- Hidden in a toy robot's left leg, it keeps the foot parallel to the body and turns a lever in the pelvis. It swings 10° each way.
- Datum: the lower pivot and the leg's mid-plane; depths run from there towards the body's middle.
- Lower pivot: a pin of 3.1 to 3.2 mm on the shoe, with 6.0 mm free from the mid-plane inwards.
- Upper pivot: 54.5 mm straight above, in a plate with a 7.6 mm bore, at depths 9.7 to 13.7.
- The lever sits beyond the plate, at depths 14.0 to 17.1, and must turn with the link.
- A screw post of 7.2 mm stands in the leg 5 mm behind and 19 above the lower pivot, and shifts up to 4 mm along the link.
- The leg has a rib in the mid-plane, 5 mm ahead and 41 above the lower pivot.
- From about 35 mm above the lower pivot upwards, the leg's inner wall stands at depths 6.2 to 8.0, and further down it lies deeper; a notch 10.4 mm wide lets the upper pivot through over the whole swing.
- Worst bending load: 25 N fore and aft at the lower pivot, with the lever held.
- 100,000 a year; greased, no upkeep.

With the lever held, the link is a cantilever, and that sizes it. The bar is 3 mm thick and tapers from 7.6 mm wide at the top to 4.6 at the foot. Just below the upper collar 25 N acts 50 mm away: 1,250 N·mm over 27 mm³, or 46 N/mm². Acetal yields at about 65 and slides well in both pivots, so it needs no bushes.

A straight bar would hit the screw post: its rear edge would run about 3 mm behind the pivot line, where the post begins 1.4 mm behind it. So the bar is cranked 5 mm forward.

At the top a journal of 7.35 mm runs in the plate, and a hexagon 6.2 mm across flats passes the torque to the lever. Both are cored out to avoid a thick lump. A collar stops the link 0.3 mm short of the plate, and a stud facing the leg's rib keeps it from backing out. Everything draws along the pivots, without slides.

The model, in build123d:

```python
"""Leg link left.

x = 0 is the leg's mid-plane, and depths run towards -x. The lower pivot lies at y = 7, z = 27; the front is -y and up is +z.
PLATE_X, PLATE_PAD_X and LEVER_X count from the body's middle, which is LEG_X from the mid-plane.
"""

import math
from itertools import pairwise
from build123d import *

PLANES = {"XY": Plane.XY, "XZ": Plane.XZ, "YZ": Plane.YZ}
DRAFT = 1
CORE_DRAFT = 0.8
LEG_X, HIP, ANKLE = 35.5, (-15, 77.5), (-15, 23)
END_PLAY, RUNNING = 0.3, 0.25  # of pivots: along them and across them
LINK_OFFSET = (22, 4)  # from hip and ankle to the link's pivots
LINK_TOP, LINK_FOOT = ((y + LINK_OFFSET[0], z + LINK_OFFSET[1]) for y, z in (HIP, ANKLE))
LINK_X, LINK_KNEES, LINK_W = (-5.7, -2.7), ((2, 68), (2, 48)), (7.6, 7, 5.8, 4.6)  # widths from top to foot
LINK_COLLAR_D, LINK_BUSH_D, LINK_HEXAGON, LINK_CORE_D, LINK_PIN_D, LINK_EYE_D = 8.8, 7.6, 6.2, 3.4, 3.2, 6.4
PLATE_X = (21.8, 24.2)
PLATE_PAD_X = 25.8
LEVER_X = (18.4, 20.8)


def post(plane, at, start, end, diameter, draft=CORE_DRAFT):
    """A round post or core pin of that diameter at its start, narrowing by the draft on its way."""
    base = Plane(PLANES[plane].from_local_coords((*at, start)), x_dir=PLANES[plane].y_dir, z_dir=PLANES[plane].z_dir * (end - start))
    length = abs(end - start)
    if not draft:
        return Solid.make_cylinder(diameter / 2, length, base)
    return Solid.make_cone(diameter / 2, diameter / 2 - length * math.tan(math.radians(draft)), length, base)


def turned(point, about, angle):
    a, b, c, s = point[0] - about[0], point[1] - about[1], math.cos(math.radians(angle)), math.sin(math.radians(angle))
    return about[0] + a * c - b * s, about[1] + a * s + b * c


def polar(about, radius, angle):
    return turned((about[0] + radius, about[1]), about, angle)


def strokes(points, widths):
    """A flat bar through the points, so wide at each, and round at its ends and knees."""
    with BuildSketch() as shape:
        for (a, wa), (b, wb) in pairwise(zip(points, widths)):
            heading, lean = math.degrees(math.atan2(b[1] - a[1], b[0] - a[0])), math.degrees(math.acos((wa - wb) / 2 / math.dist(a, b)))
            with BuildLine():
                wide = ThreePointArc(*(polar(a, wa / 2, heading + turn) for turn in (lean, 180, -lean)))
                narrow = ThreePointArc(*(polar(b, wb / 2, heading + turn) for turn in (-lean, 0, lean)))
                Line(wide @ 1, narrow @ 0)
                Line(narrow @ 1, wide @ 0)
            make_face()
    return shape.sketch


collar_end, journal_end = PLATE_PAD_X + END_PLAY - LEG_X, PLATE_X[0] - END_PLAY - LEG_X
with BuildPart() as link:
    with BuildSketch(Plane.YZ.offset(LINK_X[0])):
        add(strokes((LINK_TOP, *LINK_KNEES, LINK_FOOT), LINK_W))
        with Locations(LINK_TOP):
            Circle(LINK_COLLAR_D / 2)
        with Locations(LINK_FOOT):
            Circle(LINK_EYE_D / 2)
    extrude(amount=LINK_X[1] - LINK_X[0])
    add([post("YZ", LINK_FOOT, LINK_X[1], -END_PLAY, LINK_EYE_D, DRAFT), post("YZ", LINK_TOP, LINK_X[0], collar_end, LINK_COLLAR_D, DRAFT)])
    add([post("YZ", LINK_TOP, collar_end, journal_end, LINK_BUSH_D - RUNNING, 0.6), post("YZ", LINK_KNEES[0], LINK_X[1], -END_PLAY, LINK_PIN_D, DRAFT)])
    with BuildSketch(Plane.YZ.offset(journal_end)), Locations(LINK_TOP):  # the hexagon that carries the hip lever
        RegularPolygon(LINK_HEXAGON / 2, 6, major_radius=False)
    extrude(amount=LEVER_X[0] - LEG_X - journal_end)
    chamfer(link.edges().group_by(Axis.X)[0], 0.3)
    add([post("YZ", LINK_TOP, LINK_X[1], LEVER_X[0] - LEG_X + 1.2, LINK_CORE_D, DRAFT), post("YZ", LINK_FOOT, 0, LINK_X[0], LINK_PIN_D + RUNNING, 0)], mode=Mode.SUBTRACT)

result = link.part
```
